When the first stage of a pneumatic mast has risen by 533 mm, something must stop it against the guide bush above, without scoring the bore in which it travels. The stage is 82 mm outside, has a rib 6 mm wide and 1 mm high along its back, and stands on a piston's shoulder, which is the datum; the bore round it is 86.4 mm, and with the mast lowered the bush's underside is 711 mm above the datum. Four 6 mm dowels stand 1 mm out of the stage at 10 mm height, at 45, 135, 225 and 315 degrees with the rib at 90; the stop load is 1,759 N at 3 bar, and 150 units are built a year.

The stop's length follows from the travel: 711 − 533 = 178 mm. A sleeve of that length also keeps the stage's foot well below the bush at full height, so the stage stays guided.

Only 2.2 mm separate stage and bore. A 1.5 mm wall with 0.1 mm of play on the stage leaves 0.6 mm to the bore. If the sleeve does touch, acetal will not score aluminium. A thin ring this long is awkward to turn, so it is cut from flat sheet and rolled hot.

The rolled sheet stays open by 8 mm at the back, where the rib passes with 1 mm each side. The dowels are pressed in through four 6.6 mm holes, hold the sleeve in place and stay below its surface.

At the row of holes about 343 mm² of wall remain, so the stop load gives 1,759 / 343 = 5 MPa.

CAD program (FreeCAD, mm):

```python
"""Stop sleeve 1."""

import FreeCAD as App
import Part
from FreeCAD import Vector
from math import asin, cos, degrees, radians, sin

CLEAR = {4: 4.5, 5: 5.5, 6: 6.6, 8: 9, 10: 11, 12: 13, 16: 16.5, 22: 22.5}  # ISO 273 and panel holes
SEAT_Z = 55
TUBE_D = (90, 82, 74, 66, 58, 50)
KEYWAY_W = 8  # the sleeve's opening at the back, 1 mm clear of the rib on each side
BASE_TOP, STACK = 885, 22
STROKE = (0, 533, 533, 533, 533, 505)
DRAWN_OUT = (0, 349, 533, 533, 533, 505)
COLLAR_H = 20
COLLAR_LIP = 6
GUIDE_L = 40
STOP_SLEEVE_T, STOP_SLEEVE_PLAY = 1.5, 0.2  # wrapped round each stage's foot, clear of the bore
SPIGOT_L = 26
TUBE_PIN_D = 6
PIN_Z = 10
PIN_ANGLES = (45, 135, 225, 315)
BLOCK_H = 25
PISTON_HEAD = 22
SOCKET_H = 108
RISE = [sum(DRAWN_OUT[:i + 1]) for i in range(6)]
PISTON_H = PISTON_HEAD + SPIGOT_L
PISTON_Z = [SEAT_Z + BLOCK_H + SPIGOT_L + (i - 1) * PISTON_H + RISE[i] for i in range(6)]
TUBE_Z = [SEAT_Z + BLOCK_H] + [z + PISTON_HEAD for z in PISTON_Z[1:]]
SOCKET_Z = BASE_TOP + 4 * STACK + (STACK - COLLAR_H) + RISE[5]
TUBE_TOP = [BASE_TOP - COLLAR_LIP + i * STACK + RISE[i] for i in range(5)] + [SOCKET_Z + SOCKET_H]
STOP_SLEEVE_L = [0] + [TUBE_TOP[i - 1] - GUIDE_L - TUBE_Z[i] - (STROKE[i] - DRAWN_OUT[i]) for i in range(1, 6)]


def polar(r, angle):
    return r * cos(radians(angle)), r * sin(radians(angle))


def rolled(inside, t, zs, gap, at=0):
    """Sheet rolled about z, with a gap of so many degrees at the angle at."""
    start = at + gap / 2
    inner, outer = polar(inside / 2, start), polar(inside / 2 + t, start)
    corners = [Vector(*inner, zs[0]), Vector(*inner, zs[1]), Vector(*outer, zs[1]), Vector(*outer, zs[0])]
    profile = Part.Face(Part.makePolygon(corners + corners[:1]))
    return profile.revolve(Vector(0, 0, 0), Vector(0, 0, 1), 360 - gap)


i = 1

inside = TUBE_D[i] + STOP_SLEEVE_PLAY
sleeve = rolled(inside, STOP_SLEEVE_T, (0, STOP_SLEEVE_L[i]), 2 * degrees(asin(KEYWAY_W / inside)), at=90)
for angle in PIN_ANGLES:
    mouth = Vector(*polar(TUBE_D[i] / 2 + 2 * STOP_SLEEVE_T, angle), PIN_Z)
    inward = Vector(*polar(-1, angle), 0)
    sleeve = sleeve.cut(Part.makeCylinder(CLEAR[TUBE_PIN_D] / 2, 4 * STOP_SLEEVE_T, mouth, inward))

result = sleeve
Part.show(result)
```
